The last link of a toy's chain body needs its lower shell. All sizes are in mm from the floor under the link's pivot, x forward.

The upper shell is 19.4 wide, rounds off at x -9.5 and meets this one at z 9. On the pivot's axis it has a post, 3.7 across, that ends at z 10.75 and takes a 1.7 x 6 screw. The tongue of the link ahead lies round that post: an eye 4 wide in a disc 8 across, between z 9.1 and 12.1. It swings 20 degrees each way and must stay free.

When a child holds the toy out by the tail, the tongue presses down with about 25 N at x 3. Behind the pivot, at (-6, 0), a 1.4 peg comes down to z 9.3 through a soft strap, whose underside is at z 10.1 and which should be clamped. Keep 2 clear of the floor. 100,000 a year.

A single screw on the pivot's axis has to close the shell without pinching the tongue. So the central boss carries a spigot, 3.7 mm across, that passes up into the eye and meets the post at z 10.75. The screw clamps spigot to post, and the boss's shoulder stays 0.15 mm below the tongue.

A rest at x 3 rises to the tongue's underside and takes the 25 N where it acts.

One screw would let the shell turn, so a second post receives the peg in a 1.45 mm hole. Its top is at z 10.25, and it squeezes the strap by 0.15 mm as the screw is tightened.

The shell is injection moulded in ABS, with 1.2 mm walls. Its lowest point is 3.8 mm above the floor. The screw's head sits in a 3.4 mm recess.

The part in build123d (millimetres):

```python
"""Tail belly."""

import functools
import math
from collections import namedtuple
from build123d import *

WALL = 1.2
DRAFT = 1
SEAM = 9  # top shells meet belly shells at this height
LEDGE, BEAD = 1.4, 0.65  # the flank turns in by the one, and the plate's edge stands on it by the other
CLEAR_D = 1.9
RECESS_D = 3.4
RECESS_BOSS_D = 5.3
SCREW_GRIP = 2.2  # from the screw's seat to the boss that it bites in
SWING, TAIL_SWING = 15, 20
PIVOT_GAP = 4.5  # from a shell's rear edge to the next post
EDGE_R = 115  # rear edges are arcs in plan
POST_D = 3.7
POST_L = 1.5
TONGUE_D = 9
SHOULDER_D = 5
TONGUE_Z, TAIL_TONGUE_Z = (10.8, 13.4), (9.1, 12.1)  # underside and top: the tongues pass over the idlers, and bear the toy held out by its tail
TONGUE_PLAY = 0.3
EYE_CHAMFER = 0.3
BOSS_FLOOR = 1.1  # between a pivot screw's head and the tongue's play
REST_X = 3
REST_L = 1.9
ROOT_W = 8
NOSE_RELIEF = (0.6, 5)  # depth and half width
STOP_Z = 12.1
STRAP_X = -4.6
STRAP_T = 1.5
STRAP_SQUEEZE = 0.15
STRAP_Z = STOP_Z - STRAP_T / 2  # the strap lies against the keels, clear of the idlers
PEG_Y = 4.5
PEG_D = 1.4
PEG_POST_D = 3.5
SOCKET_FLOOR = 5.4
IDLER_D = 10
IDLER_TRACK = 8.8
IDLER_X = -2
AXLE_D, STUB_D, AXLE_L, AXLE_PLAY = 2.2, 1.6, 14, 0.25  # between the wheels and outside them
LEAD_IN = 0.4
BULGE_D = 4.4
IDLER_SLOT = (11.3, 3.2)
Link = namedtuple("Link", "pitch lobes nose belly_nose ears legs screws swing tongue root tongue_z", defaults=(None, SWING, TONGUE_D, ROOT_W, TONGUE_Z))  # the last four are of the pivot at its nose
LINKS = {
    "front": Link(15.5, [[(10, 9.4, 5.8, 3.2, 3.3), (4.5, 12.3, 7.6, 4.1, 4), (0, 14.1, 9.2, 4.3, 5.2), (-4, 15.1, 9.9, 4.2, 5.7), (-8, 15.3, 10.2, 4.7, 5.9), (-12, 14.8, 10.7, 6.1, 6.05)]], 7, 7, 1.8, 15),
    "sixth": Link(16.5, [[(10, 9.4, 5.8, 3.2, 3.3), (4.5, 12.4, 7.7, 4.2, 4), (0, 14.9, 9.8, 6, 5.4), (-4, 16.4, 11, 7.4, 5.7), (-8.5, 16.8, 11.6, 8.3, 5.9), (-13, 16.6, 12, 8.8, 6.05)]], 7, 7, 1.5, 17.5, (1.3, 9.7)),
    "middle": Link(16.5, [[(10.5, 11.4, 7.2, 4.4, 3.3), (4.5, 14.8, 9.2, 6.1, 3.95), (0, 16.6, 10.9, 7.9, 5.2), (-4.5, 17.5, 11.6, 8.6, 5.7), (-8.5, 17.4, 11.7, 8.8, 5.9), (-13, 16.8, 12, 9, 6.05)]], 7.5, 7.5, 2.5, 17.5),
    "tenth": Link(16.5, [[(10.5, 11.4, 7.2, 4.4, 3.3), (4.5, 14.6, 9.2, 6.1, 3.85), (0, 16.3, 10.9, 7.8, 5.4), (-4.5, 17.1, 11.6, 8.4, 5.7), (-8.5, 17.1, 11.7, 8.6, 5.9), (-13, 16.6, 12, 9, 6.05)]], 7.5, 7.5, 2.5, 17.5, (0, 9.7)),
    "fourteenth": Link(15.5, [[(10.5, 11.4, 7.2, 4.4, 3.3), (4.5, 14.5, 9.1, 6, 3.85), (0, 16, 10.4, 7.3, 5.4), (-4, 16.5, 10.8, 7.6, 5.7), (-8, 16.3, 10.8, 7.7, 5.9), (-12, 15.5, 10.9, 7.8, 6.05)]], 7.5, 7.5, 2.5, 17.5, (1.3, 9.7)),
    "rear": Link(15.5, [[(10, 9.4, 5.9, 3.3, 3.3), (4.5, 12.3, 7.5, 4.7, 4), (0, 14.1, 9, 6.1, 5.2), (-4, 15.1, 9.7, 6.8, 5.7), (-8, 15.3, 9.9, 7, 5.9), (-12, 14.8, 10.3, 7.4, 6.05)]], 7, 6.6, 1.8, 15),
    "last": Link(14.5, [[(10, 9.8, 5.9, 3.3, 3.3), (4.5, 12.1, 7.5, 4.7, 4), (0.5, 13, 8.6, 5.7, 5.3), (-3.5, 13.3, 9, 6, 5.7), (-7.5, 13, 9.1, 6.1, 5.9), (-11, 12.3, 9.3, 6.3, 6.05)]], 7, 7, 1.9, 13, (1.5, 9.2)),
    "neck": Link(27.5, [[(9, 10, 9.4, 4.4, 3.4), (4.5, 12.6, 11.2, 5.6, 4.1), (0, 14.2, 12.6, 5.6, 5.3), (-4, 14.8, 13.1, 5.4, 5.7), (-8, 14.8, 13.2, 5.6, 5.8), (-11.8, 14.4, 13.2, 6.6, 5.8)],
                        [(-10.6, 13.7, 12.5, 6.2, 5.3), (-14, 14.1, 12.4, 5.2, 5.5), (-17.5, 14.5, 12, 4.8, 5.8), (-21, 14.6, 11.6, 5.2, 5.9), (-24, 14.4, 11.4, 6.2, 6.05)]], 6.5, 6.5, 0, 13.2, (-8, 7.5), tongue=8),
}
NECK_ROOM = [(9, 9.9, 9.4, 4.4, 3.4), (4.5, 12.45, 11.2, 5.6, 4.1), (0, 14.05, 12.5, 5.5, 5.2), (-4, 14.6, 12.9, 5.3, 5.6), (-8, 14.4, 12.8, 5.3, 5.55),
             (-11.5, 13.9, 12.5, 5.3, 5.35), (-14.5, 14.05, 12.25, 4.9, 5.45), (-17.5, 14.4, 11.9, 4.7, 5.7), (-21, 14.55, 11.55, 5.1, 5.85), (-24, 14.4, 11.4, 6.1, 6.05)]
SOCKET_X = -6.8
SOCKET_OPENING = 4
SOCKET_W = 5
SWITCH_X = -14.4
SWITCH_OPENING = (3, 5.4)
SWITCH_BODY = (3.7, 8.6, 3.5)
NECK_SEAT = 5.2  # socket and switch stand at this height
TAIL = [(8, 6.6, 5.4, 3.5), (4.5, 8.3, 6.5, 4.1), (1, 9.4, 7.3, 5), (-2.5, 9.7, 7.4, 5.2), (-5.5, 9, 7, 4.9), (-7.6, 7.5, 6.4, 4.2), (-8.9, 5.4, 5.6, 3.3), (-9.5, 3, 4.5, 2.2)]
TAIL_LINK, FEELER_D = Link(20, None, 6, 5, 0, None, swing=TAIL_SWING, tongue=8, root=6.6, tongue_z=TAIL_TONGUE_Z), 3.7
FEELER_Z = SEAM + FEELER_D / 2
TAIL_PEG = (-6, 0)
SLEEVE_D = 2.5
SLEEVE_L = 2
SLEEVE_GRIP = 0.5
NECK_SLEEVE = (-11.7, -4, 9.8)
LEAN = math.tan(math.radians(DRAFT))
LINK_SEAM = Plane.XY.offset(SEAM)


def both_sides(x, y):
    return [(x, y), (x, -y)]


def stud(at, d, z0, z1, lean=LEAN / 2):
    """A round boss or core pin, d across at z0 and growing with its draft toward z1."""
    h, plane = abs(z1 - z0), Plane((*at, z0), x_dir=(1, 0, 0), z_dir=(0, 0, z1 - z0))
    return Solid.make_cone(d / 2, d / 2 + lean * h, h, plane) if lean else Solid.make_cylinder(d / 2, h, plane)


def rib(at, length, width, z0, z1, lean=LEAN / 2):
    """A rib or pocket, length x width at z0 and growing with its draft toward z1."""
    h, way = abs(z1 - z0), math.copysign(1, z1 - z0)
    corner = Plane((at[0] - length / 2, at[1] + way * width / 2, z0), x_dir=(1, 0, 0), z_dir=(0, -way, 0))
    return Solid.make_wedge(length, h, width, -lean * h, -lean * h, length + lean * h, width + lean * h, corner)


def arched_bar(a, b, d, foot):
    """A round of diameter d along the level line from a to b, with drafted sides that run up or down to the height foot."""
    a, b, r = Vector(a), Vector(b), d / 2
    way, drop = (b - a).normalized(), a.Z - foot
    spread, crown = r + 0.02 * abs(drop), math.copysign(r, drop)
    sides = Wire.make_polygon([(-r, 0), (-spread, -drop), (spread, -drop), (r, 0)], close=False)
    section = Face(Wire([Edge.make_three_point_arc((r, 0), (0, crown), (-r, 0)), *sides.edges()]))
    return Solid.extrude(Plane(a, x_dir=Vector(0, 0, 1).cross(way), z_dir=way) * section, b - a)


def turned(profile):
    with BuildPart() as part:
        with BuildSketch(Plane.XZ):
            Polygon(*profile, align=None)
        revolve(axis=Axis.Z)
    return part.part


def mirrored(points):
    return [(x, -y, *rest) for x, y, *rest in reversed(points)]


def top_section(row, inset, below=0.0):
    """Across a top shell: flank, side ridge and arched plate. With an inset, the plain face under them."""
    x, w, h, ridge, _ = row
    foot = 0.5 + inset + below
    at = lambda points: [(x, y, SEAM + z) for y, z in points]
    flank = [(w - inset + 0.03 * foot, -foot), (w - inset - 0.02 * ridge, 0.6 * ridge - 0.5 * inset), (w - inset - 0.25, ridge - 0.2 - inset), (w - LEDGE - 0.7 * inset, ridge - 0.75 * inset)]
    (a, z), curves = flank[-1], [at(flank)]
    if not inset:
        bead = (a - 0.04, z + BEAD)
        a = bead[0] - 0.5
        z = (bead[1] + h * 0.5 / (0.3375 * a)) / (1 + 0.5 / (0.3375 * a))
        curves.append(at([flank[-1], bead, (a, z)]))
    rise = (h - inset - z) * 4 / 3
    curves += [at([(a, z), (0.55 * a, z + rise), (-0.55 * a, z + rise), (-a, z)]), *map(mirrored, curves[::-1])]
    return Wire([*(Edge.make_bezier(*c) for c in curves), Edge.make_line(curves[-1][-1], curves[0][0])])


def belly_section(row, inset, above=0.0):
    """Across a belly shell: two round bilges and a slightly cambered floor."""
    x, w, _, _, depth = row
    head, low, flat = 0.5 + inset + above, SEAM - depth + inset + 0.3, w - 5.2
    bilge = [(x, w - inset + 0.03 * head, SEAM + head), (x, w - inset - 0.1, SEAM - 0.55 * (depth - inset)), (x, w - inset - 1.1, low + 0.6 * (4.1 - inset) / flat), (x, flat, low)]
    curves = [bilge, [bilge[-1], (x, 0, low - 0.6), (x, -flat, low)], mirrored(bilge)]
    return Wire([*(Edge.make_bezier(*c) for c in curves), Edge.make_line(curves[-1][-1], bilge[0])])


def arch(x, y, w, seam, crown, fullness, past):
    """Half a superellipse about y, from the seam to the crown above or below it; its feet run past the seam."""
    h, way = crown - seam, math.copysign(1, crown - seam)
    half = [(w + 0.04 * past, -way * past)]
    for turn in (14, 32, 50, 70):
        c, s = math.cos(math.radians(turn)), math.sin(math.radians(turn))
        r = (c ** fullness + s ** fullness) ** (-1 / fullness)
        half.append(((w - 0.04 * abs(h) * r * s) * r * c, h * r * s))
    points = [Vector(x, y + u, seam + v) for u, v in [*half, (0, h), *((-u, v) for u, v in half[::-1])]]
    first, last = points[1] - points[0], points[-1] - points[-2]
    ways = [Vector(0, -0.04, way) * first.length, Vector(0, -0.04, -way) * last.length]
    return Wire([Edge.make_spline(points, ways, parameters=list(range(len(points))), scale=False), Edge.make_line(points[-1], points[0])])


@functools.cache
def link_skin(kind, side, inset=0.0):
    """A link's outside above (1) or below (-1) the seam; with an inset, what lies that far inside it."""
    if kind == "tail":
        rows = [(x + inset * (x < -5) * (-5 - x) / 4.5, w - inset * (1 if x > -5 else 0.8), (h if side > 0 else d) - inset) for x, w, h, d in TAIL]
        return Solid.make_loft([arch(x, 0, w, SEAM, SEAM + side * h, 3.2, 0.5 + inset) for x, w, h in rows])
    section = top_section if side > 0 else belly_section
    lobes = [NECK_ROOM] if kind == "neck" and inset else LINKS[kind].lobes
    first, *rest = [Solid.make_loft([section(row, inset, 0.2 * k) for row in rows]) for k, rows in enumerate(lobes)]
    return first.fuse(*rest) if rest else first


def drafted(outline, z, height):
    """A plan outline drawn up or down from z, narrowing with the draft."""
    prism = Solid.extrude_taper(Face(outline), Vector(0, 0, abs(height)), DRAFT)
    return (prism if height > 0 else prism.mirror(Plane.XY)).moved(Pos(0, 0, z))


def rear_arc(pitch, reach):
    x = PIVOT_GAP - pitch
    corner = x + EDGE_R - math.sqrt(EDGE_R ** 2 - reach ** 2)
    return (corner, -reach), (x, 0), (corner, reach)


@functools.cache
def link_plan(kind, side):
    """What trims a shell's ends. The top's nose stands back in the middle, so that its corners meet the stop."""
    reach, link = 20, LINKS.get(kind, TAIL_LINK)
    if side > 0:
        nose = [(link.nose, reach), (link.nose, NOSE_RELIEF[1]), (link.nose - NOSE_RELIEF[0], 0)]
        nose += mirrored(nose[:-1])
    else:
        nose = [(link.belly_nose + link.ears, reach), (link.belly_nose + link.ears, 8 + 0.8 * link.ears), (link.belly_nose, 8)] if link.ears else [(link.belly_nose, reach)]
        nose += mirrored(nose)
    rear = rear_arc(link.pitch, reach)
    corners = [rear[0], *nose[::-1], rear[2]]
    outline = Wire([Edge.make_three_point_arc(*rear[::-1]), *(Edge.make_line(a, b) for a, b in zip(corners, corners[1:]))])
    return drafted(outline, SEAM, 15 * side)


ROOF = 34  # bosses are drawn to this height, and end in the wall
Pivot = namedtuple("Pivot", "boss underside top shoulder post_end")


def pivot(kind):
    """The heights in a link's pivot: the tongue lies between the belly's boss and the post's shoulder."""
    underside, top = LINKS.get(kind, TAIL_LINK).tongue_z
    return Pivot(underside - TONGUE_PLAY / 2, underside, top, top + TONGUE_PLAY / 2, top + TONGUE_PLAY / 2 - POST_L)


def bears_ahead(kind):
    """A wheeled link carries the span ahead of it, and the tail hangs out behind: both need one rest, under the front of the tongue."""
    return wheeled(kind) or kind == "tail"


def pivot_boss(kind):
    """What shuts a pivot from below, with the rest under the tongue. Round a screw it reaches up into the eye, with a lead-in."""
    z, joint = pivot(kind), link_screws(kind)[1]
    r, foot = POST_D / 2, z.boss - BOSS_FLOOR / 2
    spigot = turned([(0, foot), (r, foot), (r, z.post_end - EYE_CHAMFER), (r - EYE_CHAMFER / 2, z.post_end), (0, z.post_end)])
    boss = [stud((0, 0), SHOULDER_D, z.boss, 0)] if joint == SEAM else [stud((0, 0), RECESS_BOSS_D, z.boss, 0), spigot.solid()]
    return [*boss, rib((REST_X if bears_ahead(kind) else -REST_X, 0), REST_L, WALL, z.underside, 0)]


def recess(at, seat):
    """The well in which a screw sits."""
    return stud(at, RECESS_D, seat, 0)


def peg_socket(at, z):
    """The post that a peg ends in, and its hole: it clocks the belly and squeezes the strap."""
    return stud(at, PEG_POST_D, z - STRAP_T / 2 + STRAP_SQUEEZE, 0), stud(at, PEG_D + 0.05, SOCKET_FLOOR, z)


def past_seam(parts, seam, side):
    """What stands out past the rim of the shell on that side."""
    ends = [part.split(seam, Keep.BOTTOM if side > 0 else Keep.TOP) for part in parts]
    return [solid for end in ends if end for solid in ShapeList(end if isinstance(end, list) else [end]).solids()]


def link_screws(kind):
    """Where a link's screws stand, the height at which its shells meet there, and that of the screws' seats."""
    sides = kind != "tail" and LINKS[kind].screws
    return (both_sides(*sides), SEAM, SEAM - SCREW_GRIP) if sides else ([(0, 0)], pivot(kind).post_end, pivot(kind).boss - BOSS_FLOOR)


def wheeled(kind):
    return kind not in ("neck", "tail") and bool(LINKS[kind].screws)


def link_pegs(kind):
    return {"neck": [], "tail": [TAIL_PEG]}.get(kind, both_sides(STRAP_X, PEG_Y))


def strap_z(kind):
    return FEELER_Z if kind == "tail" else STRAP_Z


def slots(places, length, width, radius, height):
    with BuildPart() as slot:
        with BuildSketch():
            with Locations(*places):
                RectangleRounded(length, width, radius)
        extrude(amount=height, taper=DRAFT / 2)
    return slot.solids()


def belly_openings(kind):
    """What is sunk into a belly from below."""
    screws, _, seat = link_screws(kind)
    openings = [recess(at, seat) for at in screws]
    if wheeled(kind):
        openings += slots(both_sides(IDLER_X, IDLER_TRACK / 2), *IDLER_SLOT, 1.1, SEAM - 2)
    if kind == "neck":
        openings += [stud((SOCKET_X, 0), SOCKET_OPENING, NECK_SEAT, 0), rib((SWITCH_X, 0), *SWITCH_OPENING, NECK_SEAT, 0, 0.1)]
    return openings


def axle_beds():
    """The slots that the idlers' axle and its two stubs are laid in."""
    ends = lambda length: [(*at, IDLER_D / 2) for at in both_sides(IDLER_X, length / 2)]
    return [arched_bar(*ends(length), d + AXLE_PLAY, STOP_Z) for d, length in ((AXLE_D, IDLER_TRACK), (STUB_D, AXLE_L + 0.6))]


def sleeve_slot(at, mouth):
    """Narrower than the sleeve, so that it shuts on the leads."""
    x, y, z = at
    return arched_bar((x - 2, y, z), (x + SLEEVE_L + 1, y, z), SLEEVE_D - SLEEVE_GRIP, mouth)


kind = "tail"

(screws, joint, _), z = link_screws(kind), pivot(kind)
inside = [*pivot_boss(kind), *(stud(at, RECESS_BOSS_D, joint, 0) for at in screws if joint == SEAM)]
holes = [stud(at, CLEAR_D, joint + 0.1, 0, 0) for at in screws]
axle_z = IDLER_D / 2
if wheeled(kind):  # the axle's saddle; its front cheek is the pivot's boss, its rear one rises behind the eye and squeezes the legs' strap against the keels
    width = IDLER_TRACK - IDLER_SLOT[1] - 0.2
    cheek = rib((STRAP_X - 0.25, 0), 1.8, width - 0.3, STRAP_Z - STRAP_T / 2 + STRAP_SQUEEZE, 0) - stud((0, 0), TONGUE_D + 0.4, z.boss - 0.1, z.top)
    inside += [rib((IDLER_X, 0), AXLE_D + 2 * WALL, width, axle_z + 1.2, 0), cheek]
    flare = rib((IDLER_X, 0), AXLE_D + AXLE_PLAY, width + 1, z.boss - 2 * LEAD_IN, z.underside, 0.6)
    holes += [*axle_beds(), flare, stud((1, 0), 1.2, SOCKET_FLOOR + 1, z.top)]
elif kind == "neck":  # pockets for the socket and the switch, tied to the bosses
    pockets, rim = [((SOCKET_X, 0), SOCKET_W, SOCKET_W), ((SWITCH_X, 0), *SWITCH_BODY[:2])], NECK_SEAT + 2
    inside += [rib(at, a + 2 * WALL, b + 2 * WALL, rim, 0) for at, a, b in pockets]
    inside += [rib(((SOCKET_X + SWITCH_X) / 2, 0), 4, 6.5, rim, 0), rib((SOCKET_X - 1, 0), 3, 11, rim, 0), rib((-2.7, 0), 2, 3, rim, 0)]
    x, y, height = NECK_SLEEVE  # a fork between them grips the leads' sleeve
    inside.append(rib((x + SLEEVE_L / 2, y), WALL, SLEEVE_D + 2, height + SLEEVE_D / 2, 0) - sleeve_slot(NECK_SLEEVE, ROOF))
    holes += [stud((0, 0), 2.4, SOCKET_FLOOR, z.top), *(rib(at, a + 0.1, b + 0.1, NECK_SEAT, SEAM) for at, a, b in pockets)]
else:
    for post, hole in (peg_socket(at, strap_z(kind)) for at in link_pegs(kind)):
        inside.append(post)
        holes.append(hole)
with BuildPart() as shell:
    add(link_skin(kind, -1))
    if wheeled(kind):
        with Locations((IDLER_X, 0, axle_z)):
            Cylinder(BULGE_D / 2, IDLER_TRACK, rotation=(90, 0, 0))
    add(link_plan(kind, -1), mode=Mode.INTERSECT)
    add(link_skin(kind, -1, WALL).cut(*inside), mode=Mode.SUBTRACT)
    add(past_seam(inside, LINK_SEAM, -1))
    add([*belly_openings(kind), *holes], mode=Mode.SUBTRACT)

result = shell.part
```
